- Insulating front wall of a cold-air duct, against an aluminium bulkhead that is at outside temperature. Damp air; dew must not form on the metal.
- Datum: midway between two cooling modules, on the bulkhead's rear face. x is to the right, z up.
- Modules: 62 mm square, centred at x ±70, z 0, passing through. Each has a 4 mm lead that leaves upward behind a 120 mm square heat sink.
- Heat sinks begin 11.7 mm from the bulkhead.
- About each module's centre, M4 clamping screws pass at (42.5, 20) and (-42.5, -20). Screw heads 7 mm wide and 4 high sit on the bulkhead at (42.5, -48) and (-42.5, 48).
- The duct's mouth closes on the pad: underside of the floor at z -102, top at 108, sides at x ±151 at the top, leaning in to ±140 at the floor, with walls 10 mm thick. A foam seal ends at x -149, from z 100 up.
- 1,000 a year.

There is 11.7 mm between bulkhead and heat sinks, so a 10 mm sheet fits without pushing the sinks off their modules. Closed-cell foam takes up no dew. Over this area it passes only about 0.2 W per kelvin.

The outline, 300 by 216 mm, covers the duct's mouth from top to floor, with 6 mm to spare below, and its top left corner butts against the seal, so hardly any bare metal meets the cold air. The duct's edge is glued to it; at the top left its wall overhangs the pad by 2 mm and still has 8 mm to stand on.

Everything else is clearance for what passes through. The module windows are cut to size, so that cold air reaches the modules' sides only in the 1.7 mm between pad and sink, and where the three slots open into each window. Each lead gets a slot 10 mm wide that ends 82 mm above the module's centre, 22 mm beyond the sink's edge, where the wire can come out. The clamping screws have short slots that open into the windows, and the screw heads have 10 mm holes.

One steel-rule die cuts it all in a stroke.

The part in OpenSCAD (millimetres):

```openscad
// Cold pad. The brief's datum is at (-195, 800, 10) here; y is up, and z points at the bulkhead, which the pad meets at z 10.

$fn = 96;

FOAM_T = 10;
SINK = 120;
SINK_SCREW_X = 42.5;
STACKS_X = [-265, -125];
STACK_Z = 800;
TEC = 62;
DUCT_X = [-346, -44];
DUCT_FLOOR = 692;
DUCT_TOP = 908;
BULKHEAD_FLANGE_X = 345;
PAD_X = [1 - BULKHEAD_FLANGE_X, DUCT_X[1]];  // the top 8 mm of the left edge butts against the foam seal

SINK_TAPPED = [[SINK_SCREW_X, 20], [-SINK_SCREW_X, -20]];
SINK_MOUNT = [[SINK_SCREW_X, -48], [-SINK_SCREW_X, 48]];

// A rectangle between two opposite corners, with all corners rounded.
module outline(low, high, radius) {
    offset(r = radius) offset(delta = -radius)
        translate(low) square(high - low);
}

// A slot along x, centred on the origin.
module slot(length, width) {
    hull()
        for (side = [-1, 1])
            translate([side * (length - width) / 2, 0]) circle(d = width);
}

module stack_opening() {
    square(TEC, center = true);
    translate([-FOAM_T / 2, 0]) square([FOAM_T, SINK / 2 + 22]);  // for the module's lead
    for (p = SINK_TAPPED)
        translate([p.x - sign(p.x) * 6, p.y]) slot(22, FOAM_T);
    for (p = SINK_MOUNT)
        translate(p) circle(d = FOAM_T);
}

module pad() {
    linear_extrude(FOAM_T)
        difference() {
            outline([PAD_X[0], DUCT_FLOOR], [PAD_X[1], DUCT_TOP], 2);
            for (x = STACKS_X)
                translate([x, STACK_Z]) stack_opening();
        }
}

pad();
```
